- Hangs 96 pistons under a driven plate, so that they rise and fall with it and can be replaced singly.
- Datum: centre of the piston field, 12 x 8 at 9 mm pitch.
- Pistons: 3 mm diameter. Under a 3 mm head, 2 mm high, is a neck of 2 mm diameter and 2.2 mm length.
- Driven plate above: 110 x 76 mm, M3 threads at x 0 and ±45, y ±27. Eight grooves in its underside, 3.3 mm wide, one along each row of 12, take the heads and keep them from sliding back out of the part. Soft pads in the grooves press each head down with about 4 N.
- At the end of the stroke four 4 mm rods push up from below at x ±27, y ±18, with about 125 N each. The driven plate is solid behind them.
- There the part also lands on the seal plate below. Counterbores in that plate, 6.5 mm wide at x 0 and ±45, y ±27, leave 4 mm of depth for the heads of the M3 screws.
- Ethanol vapour, no lubricant wanted.
- Quantity: 200 a year.

Ninety-six necks have to be caught in a 9 mm grid, and each piston must come out without a loose clip. A keyhole does that: the head passes a 3.4 mm hole, then the piston slides 3 mm sideways into a 2.2 mm slot. The head rests on 0.4 mm of metal at each side, enough for a few newtons.

Stainless 304 sheet of 1.9 mm fits the 2.2 mm neck with 0.3 mm to spare for sliding in; the pads take up that play. The part is flat, so the laser cuts outline, keyholes and six screw holes in one set-up. Tumbling removes the burrs that would scratch the necks.

All keyholes point the same way, which leaves 3.2 mm of metal between one and the next in a column. The rods land between the keyholes: 125 N on 12.6 mm² is 10 MPa, passed straight to the plate behind. The outline is 109 x 76 mm, just inside the plate's ends.

The part in CadQuery (millimetres):

```python
"""Slat."""

import cadquery as cq

CLEARANCE = {3: 3.4, 4: 4.5, 5: 5.5, 6: 6.6}
GAP = 0.5
WELL = 9
CHANNELS = [(WELL * (i - 5.5), WELL * (j - 3.5)) for j in range(8) for i in range(12)]
PISTON_D = 3
NECK_D = 2
SLAT_T, SLAT_SHIFT = 1.9, 3
PISTON_PLATE = (110, 76, 10)
HEAD_SCREWS = [(x * WELL, y * WELL) for x in (-5, 0, 5) for y in (-3, 3)]  # at the end of the stroke their heads enter the seal plate's counterbores

slat = (
    cq.Workplane("XY")
    .rect(PISTON_PLATE[0] - 2 * GAP, PISTON_PLATE[1])
    .extrude(SLAT_T)
    .edges("|Z")
    .fillet(5)
)

# keyholes slide into the pistons' necks
slat = (
    slat.pushPoints([(x, y + SLAT_SHIFT / 2) for x, y in CHANNELS])
    .slot2D(SLAT_SHIFT + NECK_D + 0.2, NECK_D + 0.2, 90)
    .cutBlind(SLAT_T)
    .pushPoints([(x, y + SLAT_SHIFT) for x, y in CHANNELS])
    .circle(PISTON_D / 2 + 0.2)
    .cutBlind(SLAT_T)
)

slat = slat.pushPoints(HEAD_SCREWS).circle(CLEARANCE[3] / 2).cutBlind(SLAT_T)

result = slat
```
